The turntable joins a feeding arm's turning base to its shoulder servo. Datum: base axis x = y = 0, table z = 0.

Below, a hub meets it at z 86.2. The hub has two 4 mm pins, 3 high, on a 30 mm circle at 45 and 225 degrees, and passes four 2.5 mm countersunk screws up on the same circle at 0, 90, 180 and 270. A drive spindle, 22 mm round with flats 17 apart facing -45 and 135 degrees, rises to z 97.8. Its -45 degree flat has a groove for a screw's tip, 4.3 wide and 1.5 deep, from z 88.2 to the top.

Above, the shoulder servo stands on its tail at z 99, 23 mm thick in y and 22.9 wide in x. It has M2 threads in both y faces at x ±9, z 101.5. From z 101.5 up, both faces are raised to y ±14 over x ±8.3, except within 3.6 mm of the threads' axes.

Both servos can stall at 1.47 N m, and a hand may lean on the part with 100 N. The spoon works 350 mm out, so play on the spindle isn't acceptable. Three 1.4 mm wires pass at y +18 and need holding. 20 a year.

Play matters most. Printed flats need 0.15 mm a side to go together, but that lets the arm turn 0.15 / 7 = 0.021 rad each way, or 7.5 mm at the spoon. So a radial M4 screw presses on the spindle. Its lock nut sits in a slot open from below, which the hub closes.

The body is a PLA disc 54 mm across and 12.8 high, printed on its hub face with the lugs up. Three arc-shaped pockets underneath have pointed roofs, so they print without support.

Two pairs of lugs take the servo's tail, 23.3 mm apart and 7.85 thick. At stall each of the four M2 screws carries about 1.47 / (2 x 0.018) = 41 N, so their holes are drilled to 2.1 mm, and 2 mm fillets ease the outer feet of the lugs.

One hub pin has a round hole, the other a short slot, which allows for printing scatter. A slotted post behind the servo takes a cable tie for the wires.

CAD program (FreeCAD, mm):

```python
"""Turntable."""

import math
import FreeCAD as App
import Part
from FreeCAD import Vector

SHOULDER_Z = 132.5
PUSH = 0.15  # play on each side
LEAD_IN = 0.5
EDGE = 0.4
M2_HOLE = 2.1
PILOT_25 = 2
SUNK_SCREW = (2.5, 12)
TIE_SLOT = (3.2, 1.6)
SADDLE_W = 4.5
SADDLE_H = 3
SADDLE_L = 7
SERVO_TAIL = 33.5
SERVO_FACE = 11.5
MOUNT_X = 31
MOUNT_PITCH = 18
LUG_IN, LUG_OUT, LUG_H, LUG_BAR, LUG_EYE = SERVO_FACE + PUSH, 19.5, 10, 2.3, 3.2
LUG_TIP_IN = 8.5
LUG_TIP_OUT = 9.5
TABLE_D, TABLE_Z, TABLE_EDGE, TABLE_LUG, TABLE_BLEND = 54, 86.2, 1.5, 13, 2
TABLE_TOP = SHOULDER_Z - SERVO_TAIL
TABLE_SADDLE = (0, 18, 109.4)  # behind the shoulder servo
SEAT_Z = 81.6
END_PLAY = 0.3
SLIDE_T = 0.5
FLANGE_T = 3
HUB_PCD, HUB_PIN, HUB_PIN_H, HUB_PIN_SLOT, HUB_SINK = 30, 4, 3, 4.7, 4
THRUST_TOP = SEAT_Z - END_PLAY - SLIDE_T - FLANGE_T
SPINDLE_D = 22
SPINDLE_FLATS = 17
POCKET_IN, POCKET_OUT, POCKET_H, POCKET_ARC = 19, 25, 7.4, 80  # under the turntable
SET_SCREW_Z, SET_SCREW_WAY, SET_SCREW_HOLE = 92.5, -45, 4.3
SET_NUT = 7
SET_NUT_H = 5
SET_NUT_AT = 12
ORIGIN = Vector(0, 0, 0)
X, Y, Z = Vector(1, 0, 0), Vector(0, 1, 0), Vector(0, 0, 1)


def ring(radius, count, start=0):
    return [(radius * math.cos(a := math.radians(start + 360 * k / count)), radius * math.sin(a)) for k in range(count)]


def polygon(points):
    corners = [Vector(*p) for p in points]
    return Part.Face(Part.makePolygon(corners + corners[:1]))


def rounded(half, h, bulge):
    """A face with straight sides at y = -h and y = h, and arcs that reach x = -bulge and x = bulge."""
    a, b, c, d = Vector(-half, -h, 0), Vector(half, -h, 0), Vector(half, h, 0), Vector(-half, h, 0)
    return Part.Face(Part.Wire([
        Part.LineSegment(a, b).toShape(),
        Part.Arc(b, Vector(bulge, 0, 0), c).toShape(),
        Part.LineSegment(c, d).toShape(),
        Part.Arc(d, Vector(-bulge, 0, 0), a).toShape(),
    ]))


MOUNTS = (-MOUNT_PITCH / 2, MOUNT_PITCH / 2)
HUB_SCREWS, HUB_PINS = ring(HUB_PCD / 2, 4, SET_SCREW_WAY + 45), ring(HUB_PCD / 2, 2, SET_SCREW_WAY + 90)


def saddle(high):
    """A post with a slot for a cable tie; the wires lie along x on its top, at z = 0."""
    half, y = SADDLE_L / 2, -SADDLE_W / 2
    post = polygon([
        (-half, y, -high), (half, y, -high), (half, y, -LEAD_IN),
        (half - LEAD_IN, y, 0), (-half + LEAD_IN, y, 0), (-half, y, -LEAD_IN),
    ]).extrude(Vector(0, SADDLE_W, 0))
    slot = Part.makeBox(TIE_SLOT[0], SADDLE_W, TIE_SLOT[1], Vector(-TIE_SLOT[0] / 2, y, -SADDLE_H - TIE_SLOT[1]))
    return post.cut(slot)


def pin_seats(z, pins, d, slot, depth):
    """Seats for two pins: a round hole locates the first, and a slot along their line only clocks the second."""
    first, second = pins
    radius = d / 2 + PUSH
    hole = Part.makeCylinder(radius, depth, Vector(first[0], first[1], z))
    way = math.degrees(math.atan2(second[1] - first[1], second[0] - first[0]))
    outline = rounded(slot / 2 - radius, radius, slot / 2).rotated(ORIGIN, Z, way)
    return [hole, outline.translated(Vector(second[0], second[1], z)).extrude(Vector(0, 0, depth))]


def spindle_outline(play=0.0):
    radius, flat = SPINDLE_D / 2 + play, SPINDLE_FLATS / 2 + play
    outline = rounded(math.sqrt(radius**2 - flat**2), flat, radius)
    return outline.rotated(ORIGIN, Z, SET_SCREW_WAY + 90)


def lug_pair(y, foot, knee):
    """A pair of pointed lugs and the bar between them; z runs up from the face that the servo's tail stands on."""
    thick = LUG_OUT - LUG_IN
    lug = polygon([
        (LUG_TIP_IN, y, -4), (foot, y, -4), (foot, y, knee), (LUG_TIP_OUT, y, LUG_H), (LUG_TIP_IN, y, LUG_H),
    ]).extrude(Vector(0, thick, 0))
    eye = Part.makeCylinder(LUG_EYE, thick, Vector(MOUNT_PITCH / 2, y, SERVO_TAIL - MOUNT_X), Y)
    bar = Part.makeBox(LUG_TIP_IN, thick, LUG_BAR + 4, Vector(0, y, -4))
    limits = polygon([
        (0, y, -4), (foot, y, -4), (foot, y, knee), (LUG_TIP_OUT, y, LUG_H), (0, y, LUG_H),
    ]).extrude(Vector(0, thick, 0))
    half = lug.multiFuse([eye, bar]).common(limits)
    return half.fuse(half.mirror(ORIGIN, X)).removeSplitter()


def lugs(foot, knee):
    """The two pairs of lugs that take a servo's tail; they stand on z = 0, with a lead-in at their tips."""
    pairs = lug_pair(LUG_IN, foot, knee).fuse(lug_pair(-LUG_OUT, foot, knee))
    lead_in = polygon([
        (-foot, -LUG_IN, LUG_H - 2 * LEAD_IN), (-foot, LUG_IN, LUG_H - 2 * LEAD_IN),
        (-foot, LUG_IN + LEAD_IN, LUG_H), (-foot, -LUG_IN - LEAD_IN, LUG_H),
    ]).extrude(Vector(2 * foot, 0, 0))
    return pairs.cut(lead_in)


table = Part.makeCylinder(TABLE_D / 2, TABLE_TOP - TABLE_Z, Vector(0, 0, TABLE_Z))
table = table.makeFillet(TABLE_EDGE, [e for e in table.Edges if abs(e.CenterOfMass.z - TABLE_TOP) < 0.01])
spindle = spindle_outline(PUSH).translated(Vector(0, 0, TABLE_Z)).extrude(Vector(0, 0, TABLE_TOP - TABLE_Z))
table = table.cut(spindle).removeSplitter()
table = table.makeChamfer(EDGE, [e for e in table.Edges if abs(e.CenterOfMass.z - TABLE_Z) < 0.01])

eaves, half = TABLE_Z + POCKET_H, (POCKET_OUT - POCKET_IN) / 2
pocket = polygon([
    (POCKET_IN, 0, TABLE_Z), (POCKET_OUT, 0, TABLE_Z), (POCKET_OUT, 0, eaves),
    (POCKET_IN + half, 0, eaves + half), (POCKET_IN, 0, eaves),
])
for quarter in (1, 2, 3):  # pockets with pointed roofs
    start = pocket.rotated(ORIGIN, Z, SET_SCREW_WAY + 90 * quarter - POCKET_ARC / 2)
    table = table.cut(start.revolve(ORIGIN, Z, POCKET_ARC))

table = table.fuse(lugs(TABLE_LUG, 0).translated(Vector(0, 0, TABLE_TOP))).removeSplitter()
table = table.makeFillet(TABLE_BLEND, [
    e for e in table.Edges
    if abs(abs(e.CenterOfMass.x) - TABLE_LUG) < 0.01 and abs(e.CenterOfMass.z - TABLE_TOP) < 0.01
])
table = table.fuse(saddle(TABLE_SADDLE[2] - TABLE_TOP).translated(Vector(*TABLE_SADDLE))).removeSplitter()

for x in MOUNTS:
    table = table.cut(Part.makeCylinder(M2_HOLE / 2, 2 * LUG_OUT, Vector(x, -LUG_OUT, SHOULDER_Z - MOUNT_X), Y))
for x, y in HUB_SCREWS:
    depth = SUNK_SCREW[1] + THRUST_TOP + HUB_SINK - TABLE_Z + 1
    table = table.cut(Part.makeCylinder(PILOT_25 / 2, depth, Vector(x, y, TABLE_Z)))
for seat in pin_seats(TABLE_Z, HUB_PINS, HUB_PIN, HUB_PIN_SLOT, HUB_PIN_H + LEAD_IN):
    table = table.cut(seat)

set_screw = Part.makeCylinder(SET_SCREW_HOLE / 2, TABLE_D, Vector(0, 0, SET_SCREW_Z), X)
table = table.cut(set_screw.rotated(ORIGIN, Z, SET_SCREW_WAY))

# slot for the set screw's nut, which the hub closes from below
flat, inner = SET_NUT / 2 + PUSH, SET_NUT_AT - 2 * PUSH
corner = SET_SCREW_Z + flat * math.tan(math.radians(30))
nut_slot = polygon([
    (inner, -flat, TABLE_Z), (inner, flat, TABLE_Z), (inner, flat, corner),
    (inner, 0, SET_SCREW_Z + flat / math.cos(math.radians(30))), (inner, -flat, corner),
]).extrude(Vector(SET_NUT_H + 2 * PUSH, 0, 0))
table = table.cut(nut_slot.rotated(ORIGIN, Z, SET_SCREW_WAY))

result = table.removeSplitter()
Part.show(result)
```
